Inside a hardness tester, one bracket carries a 12 mm cross shaft, which is the datum here, and two forks that park weights; it bolts to a 72 × 76 mm pad 39 mm ahead of the shaft, with M6 threads 9 mm to each side and 23 mm up and down. Cams run 0.2 mm outside its flanks, which are 64 mm apart, and press with up to 77 N, 44 mm from the middle; M6 shoulder screws with 11 mm threads enter both flanks, 31 mm ahead and 23 mm up, and 17 mm behind and 23 mm down. Ahead of a central 34 mm detent wheel sit a 6 mm ball and its spring, ending 33 mm from the shaft, and a 90 mm weight stack stands 66.5 mm behind, or 3 mm nearer; 1,000 yearly.

Two bearings, four pivots and a detent have to keep their places on one body, so it is a channel: a back with two cheeks. Grey iron is sand-cast lying on its back, and the shaft runs straight in the reamed iron. Even if both overhung cams press at once, in opposite directions, a bearing takes only about 122 N, which is 1.1 MPa on 12 × 9 mm.

The cheeks are 9 mm thick and milled outside to 64 mm. The rear pivots thread right through them. The front ones lie level with the solid back, so their holes can be blind and 13 mm deep.

The back is 12 mm thick under the screw heads. A 14 mm boss on it ends 0.5 mm from the detent wheel, with a 6.02 mm reamed hole for ball and spring that leaves 6 mm of floor.

Each cheek's lower rear corner is rounded to 7 mm, which keeps it about 1 mm off the weights at their nearest setting.

CAD program (FreeCAD, mm):

```python
"""Selector bracket."""

import FreeCAD as App
import Part
from FreeCAD import Vector
from math import radians, sin, tan

PITCH = {2: 0.4, 2.5: 0.45, 3: 0.5, 4: 0.7, 5: 0.8, 6: 1, 8: 1.25, 10: 1.5}  # ISO 261, coarse
CLEAR = {2.5: 2.9, 3: 3.4, 4: 4.5, 5: 5.5, 6: 6.6, 8: 9, 10: 11}  # ISO 273, medium
COUNTERBORE = {5: 10, 6: 11, 10: 18}  # DIN 974
SHOULDER_M = 6
SHOULDER_THREAD = 11
FLOAT = 0.2
BREAK = 0.5
DRAFT, ROOT_R, SPOT_FACE = 1.5, 3, 2  # of castings
EDGE_R = 3
KNOB_Y = 190
SELECTOR_D = 12
PAD_Y = 151
YOKE_W, YOKE_BACK, YOKE_T, YOKE_TOP, YOKE_SCREWS = 64, 12, 9, 29, (18, 46)  # the selector's bracket
LOBE_R = 13
LOBE_LIFT = 7
FORK_H = 16
FORK_PIN = (6, 10)
FORK_RISE = LOBE_R + LOBE_LIFT + FORK_PIN[0] / 2
UPPER_PIVOT, LOWER_PIVOT = (-31, FORK_RISE), (17, -FORK_RISE)  # y and z from the cross shaft's axis, which is the origin
DETENT_WHEEL_D = 34
DETENT_BORE = 6.02
DETENT_DEPTH = 15.5
DETENT_BOSS_D = 14
DETENT_BOSS_R = DETENT_WHEEL_D / 2 + BREAK
PAD_DRAFT = 20
RIGHT = Vector(1, 0, 0)
REAR = Vector(0, 1, 0)
FRONT = Vector(0, -1, 0)
SIDES = (1, -1)


def drafted(height):
    return height * tan(radians(DRAFT))


YOKE_HOLES = [(s * YOKE_SCREWS[0] / 2, k * YOKE_SCREWS[1] / 2) for s in SIDES for k in SIDES]


def outline(corners):
    """A closed face through (u, v) or (u, v, corner radius)."""
    points = [Vector(c[0], c[1], 0) for c in corners]
    bends = []
    for i, (u, v, *radius) in enumerate(corners):
        p = points[i]
        if radius and radius[0]:
            r = radius[0]
            a = (points[i - 1] - p).normalize()
            b = (points[(i + 1) % len(points)] - p).normalize()
            half_angle = a.getAngle(b) / 2
            reach = r / tan(half_angle)
            middle = p + (a + b).normalize() * (r / sin(half_angle) - r)
            bends.append((p + a * reach, middle, p + b * reach))
        else:
            bends.append((p, None, p))
    edges = []
    for i, (start, middle, end) in enumerate(bends):
        edges.append(Part.LineSegment(bends[i - 1][2], start).toShape())
        if middle is not None:
            edges.append(Part.Arc(start, middle, end).toShape())
    return Part.Face(Part.Wire(edges))


def pad(d, at, way, rise, stock):
    """A cast pad with a sloping side; it is d across once the stock is faced off."""
    base_r, top_r = (d / 2 - h * tan(radians(PAD_DRAFT)) for h in (-rise, stock))
    return Part.makeCone(base_r, top_r, rise + stock, at, way)


def drill(d, at, way, depth):
    """At one place, or at a list of them."""
    return [Part.makeCylinder(d / 2, depth, p, way) for p in (at if isinstance(at, list) else [at])]


def ream(d, at, way, depth, lead_in=FLOAT):
    """A blind reamed socket; the drill goes a little further."""
    return (
        drill(d, at, way, depth)
        + drill(round(d - FLOAT, 1), at, way, depth + 1)
        + [Part.makeCone(d / 2 + lead_in, d / 2 - lead_in, 2 * lead_in, at, way)]
    )


def cross_drill(d, at, way, length):
    return drill(d, at - way * (length / 2), way, length)


def tap(d, at, way, depth, pitch=None):
    """A blind tapped hole; the core hole goes three pitches further."""
    pitch = pitch or PITCH[d]
    return drill(d, at, way, depth) + drill(round(d - pitch, 1), at, way, depth + 3 * pitch)


def yoke_casting(stock=0):
    """A channel, drawn from its back; stock stands on the back, on the detent's boss and on the outside of both cheeks"""
    back, floor, gap, eye = PAD_Y - KNOB_Y - stock, PAD_Y - KNOB_Y + YOKE_BACK + SPOT_FACE, YOKE_W / 2 - YOKE_T, FORK_H / 2
    toe, low = LOWER_PIVOT[0] + eye + 1, LOWER_PIVOT[1] - eye
    cheek = [(back, low - drafted(toe - back)), (toe, low, eye - 1), (eye, YOKE_TOP, EDGE_R), (back, YOKE_TOP + drafted(eye - back))]
    half = [(YOKE_W / 2 + stock + (drafted(toe - back) if stock else 0), back, 0), (YOKE_W / 2 + stock, toe, 0), (gap, toe, 0), (gap - drafted(toe - floor), floor, ROOT_R)]

    side = outline(cheek)
    # u along y, v along z
    side.Placement = App.Placement(Vector(-YOKE_W, 0, 0), App.Rotation(Vector(1, 1, 1), 120))
    plan = outline(half + [(-x, y, r) for x, y, r in half[::-1]])
    plan.translate(Vector(0, 0, -YOKE_W))
    casting = side.extrude(Vector(2 * YOKE_W, 0, 0)).common(plan.extrude(Vector(0, 0, 2 * YOKE_W)))

    foot = Vector(0, floor, 0)
    boss = pad(DETENT_BOSS_D, foot, REAR, -floor - DETENT_BOSS_R, stock)
    casting = casting.fuse(boss).removeSplitter()
    root = [e for e in casting.Edges if isinstance(e.Curve, Part.Circle) and (e.Curve.Center - foot).Length < 1e-4]
    return casting.makeFillet(ROOT_R, root)


seats = [Vector(x, PAD_Y - KNOB_Y + YOKE_BACK, z) for x, z in YOKE_HOLES]

holes = cross_drill(SELECTOR_D, Vector(0, 0, 0), RIGHT, YOKE_W)
holes += cross_drill(SHOULDER_M, Vector(0, *LOWER_PIVOT), RIGHT, YOKE_W)
for s in SIDES:
    holes += tap(SHOULDER_M, Vector(s * YOKE_W / 2, *UPPER_PIVOT), Vector(-s, 0, 0), SHOULDER_THREAD + 2)
holes += drill(CLEAR[6], seats, FRONT, YOKE_BACK)
holes += drill(COUNTERBORE[6], seats, REAR, YOKE_BACK)
holes += ream(DETENT_BORE, Vector(0, -DETENT_BOSS_R, 0), FRONT, DETENT_DEPTH - 1)

bracket = yoke_casting()
for hole in holes:
    bracket = bracket.cut(hole)

result = bracket.removeSplitter()
Part.show(result)
```
